A servo steers the front wheel of a small driverless vehicle through one pair of spur gears. Design the driving gear; we need 200 a year.

Heights are measured up from the lower end of the servo's shaft, which points down.

- Shaft: 20 mm, with a 6 × 6 key from 3 to 35 mm. A screwed end washer of 28 mm closes the lower end.
- Driven wheel: module 2.5, 60 teeth, 20° pressure angle, from 16 to 41 mm, on a parallel axis 100 mm away.
- The servo's mounting plate lies at 50 mm.
- A guard has an opening for a hex key at 8 mm, on the side away from the driven wheel. The shaft's key faces the driven wheel.
- Torque on this gear: 32 N·m rated, 63 N·m peak, reversing, through ±210°.
- Light grease, some dust and damp.
- The gear must not creep along the shaft.

A centre distance of 100 mm at module 2.5 leaves 20 teeth for this gear, on a 50 mm pitch circle. The peak of 63 N·m then puts 2,520 N on a tooth. Over the 25 mm in mesh, with a form factor of 0.32, that is 126 MPa in the root, which plain C45 bears without hardening.

I turn the blank, hob the teeth, broach the keyway and blacken the part. The teeth are 27 mm wide, 1 mm more than the driven wheel at each end, so a small error in height costs no contact. They are thinned by 0.1 mm for backlash.

A boss of 36 mm diameter and 15 mm length reaches down to the shaft's end. It clears the driven wheel's tips by 4.5 mm. Its M6 set screw stands 8 mm up, opposite the keyway, where the key can reach it. Between keyway and tooth root 9 mm of steel remain.

The model, in build123d:

```python
"""Steering pinion. z = 0 is the lower end of the teeth, 15 mm above the lower end of the servo's shaft."""

import math
from functools import cache
from build123d import *

LEAD = 0.5  # lead-in chamfer
KEY, KEY_OUT = 6, 2.8  # DIN 6885 key 6 x 6, and its groove's depth in the hub
SHAFT_D = 20
BOSS_D = 36
MODULE = 2.5
PINION_TEETH = 20
BACKLASH = 0.1
PINION_W = 27
PINION_BOSS = 15
X, Y, Z = Vector(1, 0, 0), Vector(0, 1, 0), Vector(0, 0, 1)
UNDER = (Align.CENTER, Align.CENTER, Align.MAX)


def polar(r, degrees, about=(0, 0)):
    return (about[0] + r * math.cos(math.radians(degrees)), about[1] + r * math.sin(math.radians(degrees)))


def aim(point, z=Z, x=None):
    """A place whose z axis points along z. If that is along X or against it, its x axis points along Y."""
    z = Vector(z)
    return Plane(point, x_dir=x if x is not None else Y if abs(z.X) > 0.99 else X - z * z.X, z_dir=z).location


def turned(outside, inside=(), lead=LEAD):
    """A piece about z from steps (diameter, from, to), outside and in the bore, with a chamfer at each end."""
    def contour(steps, way):
        points = [(d / 2, z) for d, *ends in steps for z in ends]
        (r0, z0), (r1, z1) = points[0], points[-1]
        return [(r0 - way * lead, z0), (r0, z0 + lead), *points[1:-1], (r1, z1 - lead), (r1 - way * lead, z1)] if lead else points
    bore = contour(inside, -1) if inside else [(0, outside[0][1]), (0, outside[-1][2])]
    with BuildPart() as piece:
        with BuildSketch(Plane.XZ):
            Polygon(*dict.fromkeys([*contour(outside, 1), *bore[::-1]]), align=None)
        revolve(axis=Axis.Z)
    return piece.part


def drilled(piece, d, places, depth):
    """The piece with a hole that goes depth down from each place."""
    with BuildPart() as result:
        add(piece)
        with Locations(*places):
            Cylinder(d / 2, depth, align=UNDER, mode=Mode.SUBTRACT)
    return result.part


def with_keyway(hub, d):
    with BuildPart() as result:
        add(hub)
        Box(d / 2 + KEY_OUT, KEY, 400, align=(Align.MIN, Align.CENTER, Align.CENTER), mode=Mode.SUBTRACT)
    return result.part


def set_screw_place(z):
    return aim((-BOSS_D / 2, 0, z), -X)


def keyed(hub, z):
    """A hub with its keyway, and a hole for a set screw opposite it at height z."""
    return drilled(with_keyway(hub, SHAFT_D), 6, [set_screw_place(z)], BOSS_D / 2 - 5)


def steps(a, b, count):
    return [a + (b - a) * k / count for k in range(count + 1)]


def gear_face(teeth):
    """Involute teeth of 20 degrees; the first lies on the x axis."""
    pitch = MODULE * teeth / 2
    base, root, tip = pitch * math.cos(math.radians(20)), pitch - 1.25 * MODULE, pitch + MODULE

    def half(r):
        involute = [math.tan(a) - a for a in (math.acos(base / pitch), math.acos(min(base / r, 1)))]
        return math.degrees((math.pi * MODULE / 2 - BACKLASH) / 2 / pitch + involute[0] - involute[1])
    radii = steps(max(base, root), tip, 5)
    edges = []
    for k in range(teeth):
        a, step = 360 * k / teeth, 360 / teeth
        for way in (-1, 1):
            edges.append(Edge.make_spline([Vector(polar(r, a + way * half(r))) for r in radii]))
            if root < base:
                edges.append(Edge.make_line(polar(root, a + way * half(base)), polar(base, a + way * half(base))))
        edges.append(Edge.make_three_point_arc(*(polar(tip, a + way * half(tip)) for way in (-1, 0, 1))))
        edges.append(Edge.make_three_point_arc(*(polar(root, b) for b in (a + half(root), a + step / 2, a + step - half(root)))))
    return Face(Wire(edges))


def gear_blank(teeth, width, bore, boss=0, over=0):
    return turned([*[(1.8 * bore, -boss, 0)] * bool(boss), (MODULE * (teeth + 2) + over, 0, width)], [(bore, -boss, width)], 0.3)


@cache
def make_steering_pinion():
    with BuildPart() as pinion:
        extrude(gear_face(PINION_TEETH), PINION_W, Z)
        Cylinder(BOSS_D / 2, PINION_BOSS, align=UNDER)
        add(gear_blank(PINION_TEETH, PINION_W, SHAFT_D, PINION_BOSS, 2), mode=Mode.INTERSECT)
    return keyed(pinion.part, -7)


result = make_steering_pinion()
```
